On a robot's fixed base, something has to hold a small hardened notch pin up under the turning deck, as the reference for the first axis's zero. The base offers a machined face with a reamed 12 mm hole, 22 deep, 290 mm from the turning axis. The notch pin, 8 mm across and 6 long with a press fit, must end flush 161 mm above that face. The deck turns 14 mm higher still. Beside the part a guard turns with the deck, and its screw heads reach out to radius 275.3. A sideways push of 10 N at the top may shift the notch by no more than 0.02 mm. One per robot, so 400 a year, indoors.

This is a stiffness job. A 20 mm round post, 161 long, bends under 10 N by 10 × 161³ / (3 × 210,000 × 7854) = 0.008 mm. At 12 mm, the size of the hole, it would be 0.065 and fail. At 20 mm the post's inner side stands at radius 280, so the turning screw heads pass with about 4.5 mm to spare.

The lower end steps down to a stem 12.03 across and 20 long, ground for a press fit in the 12 mm hole. The shoulder lands on the machined face and sets the height. The hole's last 2 mm stay free. A grinding wheel can't finish a sharp corner between stem and shoulder, and the hole has no chamfer to clear what would be left there, so the shoulder could stop short of the face. The stem therefore has a groove at its root, 2 wide and 11.4 across, which is 0.3 deep. Its corners have 0.2 radius at most, which keeps them inside the hole. Even with no support from the shoulder, the groove adds only 10 × 161² × 2 / (210,000 × 829) = 0.003 mm to the post's bend, which makes 0.011 in all.

In the top is a reamed 8 mm hole, 7 deep, so the 6 mm notch pin can go in flush without touching the bottom. The post itself needs no hardness, as the pin takes the contact, so turned C45 is enough. Blackening gives light rust protection.

The part in build123d (millimetres):

```python
"""Notch post."""

import math
from collections import namedtuple
from build123d import *

STOCK = 3
PITCH = {3: 0.5, 4: 0.7, 5: 0.8, 6: 1, 8: 1.25, 10: 1.5, 12: 1.75, 16: 2, 20: 2.5}
POST_X, POST_Y, POST_H = -285, 100, 308
GAUGE_REACH = 26
NOTCH_PIN = (8, 6, 1.5)
DECK_Z = 490
DECK_T = 12


def polar(r, angle):
    return r * math.cos(math.radians(angle)), r * math.sin(math.radians(angle))


def up(z):
    return Pos(0, 0, z)


def outline(corners):
    """A polygon through (u, v) or (u, v, corner radius)."""
    with BuildSketch() as sketch:
        with BuildLine():
            Polyline([c[:2] for c in corners], close=True)
        make_face()
        for u, v, radius in (c for c in corners if len(c) > 2):
            fillet(sketch.vertices().sort_by_distance((u, v, 0))[0], radius)
    face = sketch.face()
    return face if face.normal_at().Z > 0 else -face


def turned(profile, at=Location()):
    """A solid of revolution about the frame's z, through (radius, z) or (radius, z, corner radius)."""
    with BuildPart() as piece:
        revolve(Plane.XZ * outline(profile), Axis.Z)
    return at * piece.solid()


def oblong(width, height, radius):
    return outline([(u * width / 2, v * height / 2, radius) for u, v in ((-1, -1), (1, -1), (1, 1), (-1, 1))])


POINT, JIG_POINT = (math.tan(math.radians(90 - angle / 2)) / 2 for angle in (140, 118))  # length of a drill's point, in diameters
Recess = namedtuple("Recess", "name at d depth above core lead boss", defaults=(0, STOCK + 1, 0, 0, 0))  # core: cast hole; boss: spigot left standing
Flat = namedtuple("Flat", "name at width height above", defaults=(STOCK + 1,))
Drilled = namedtuple("Drilled", "name at d depth above reamed sink point", defaults=(0, False, 0, POINT))
Tapped = namedtuple("Tapped", "name at d depth above pitch through", defaults=(0, 0, 0))  # through: depth of a tap drill that runs on
Arched = namedtuple("Arched", "name at radius half d depth")  # a groove with round ends, half degrees to each side of the frame's x
Channel = namedtuple("Channel", "name at length d depth")  # a straight one along the frame's x, its length between the centres of its ends
DowelSlot = namedtuple("DowelSlot", Channel._fields)  # the same, with both flanks finished to fit a pin


def tap_drill(hole):
    """Diameter and depth of the drill under a thread."""
    pitch = hole.pitch or PITCH[hole.d]
    return round(hole.d - pitch + 0.001, 1), hole.through or hole.depth + 3 * pitch


def removed(f):
    """The metal that a feature takes away."""
    if isinstance(f, Flat):
        return f.at * Solid.extrude(oblong(f.width, f.height, 10), (0, 0, f.above))
    if isinstance(f, Arched):
        with BuildPart() as groove:
            with BuildSketch(Plane.XY.offset(-f.depth)):
                SlotArc(Edge.make_three_point_arc(*[polar(f.radius, a) for a in (-f.half, 0, f.half)]), f.d)
            extrude(amount=f.depth + 1)
        return f.at * groove.part
    if isinstance(f, (Channel, DowelSlot)):
        with BuildPart() as groove:
            with BuildSketch(Plane.XY.offset(-f.depth)):
                SlotCenterToCenter(f.length, f.d)
            extrude(amount=f.depth + 1)
        return f.at * groove.part
    r = f.d / 2
    if isinstance(f, Recess):
        mouth = [(r, -f.lead), (r + f.lead, 0), (r + f.lead, f.above)] if f.lead else [(r, f.above)]
        return turned([(f.boss / 2, -f.depth), (r, -f.depth), *mouth, (f.boss / 2, f.above)], f.at)
    top = f.above + 0.01
    if isinstance(f, Drilled):
        mouth = [(r, r - f.sink / 2), (f.sink / 2 + top, top)] if f.sink else [(r, top)]
        return turned([(0, -f.depth - f.point * f.d), (r, -f.depth), *mouth, (0, top)], f.at)
    d, deep = tap_drill(f)
    return turned([(0, -deep - (POINT if f.d < 16 else JIG_POINT) * d), (d / 2, -deep), (d / 2, -f.depth), (r, -f.depth), (r, top), (0, top)], f.at)


def machine(features):
    """Cuts the features out of the part being built: faces and seats first, then holes."""
    for kinds in ((Flat, Recess), (Drilled, Tapped, Arched, Channel, DowelSlot)):
        if cuts := [removed(f) for f in features if isinstance(f, kinds)]:
            add(cuts, mode=Mode.SUBTRACT, clean=False)


def notch_hole(at, depth=NOTCH_PIN[1] + 1):
    return Drilled("notch pin hole", at, NOTCH_PIN[0], depth, reamed=True)


POST_TOPS = [Pos(POST_X + 13, y, POST_H + 10 - STOCK) for y in (POST_Y, -POST_Y)]  # for the notch post of A1, and for the outside earth bolt


def stepped(outside, inside=(), edge=0.5):
    """A turned profile from steps (diameter, from, to) or cones (diameter, from, to, diameter at the end), with a lead-in on each outer corner."""
    def run(steps):
        return [p for s in steps for p in ((s[0] / 2, s[1]), (s[-1 if len(s) > 3 else 0] / 2, s[2]))]
    ring = run(outside) + (run(inside)[::-1] or [(0, outside[-1][2]), (0, outside[0][1])])
    ring = [Vector(*p) for p, q in zip(ring, ring[1:] + ring[:1]) if p != q]
    profile = []
    for a, b, c in zip(ring[-1:] + ring[:-1], ring, ring[1:] + ring[:1]):
        come, go = (b - a).normalized(), (c - b).normalized()
        sharp = come.cross(go).Z > 0.99 and b.X > 0 and min((b - a).length, (c - b).length) > 2.5 * edge
        profile += [b - come * edge, b + go * edge] if sharp else [b]
    return [(round(p.X, 3), round(p.Y, 3)) for p in profile]


NOTCH_POST_L = DECK_Z + DECK_T - GAUGE_REACH - POST_TOPS[0].position.Z
NOTCH_POST = stepped([(12.03, -20, -2), (11.4, -2, 0), (20, 0, NOTCH_POST_L)])  # stem 12 s6, and a groove for the grinding wheel to run out, its corners 0.2 at most

with BuildPart() as post:
    add(turned(NOTCH_POST))
    machine([notch_hole(up(NOTCH_POST_L))])

result = post.part
```
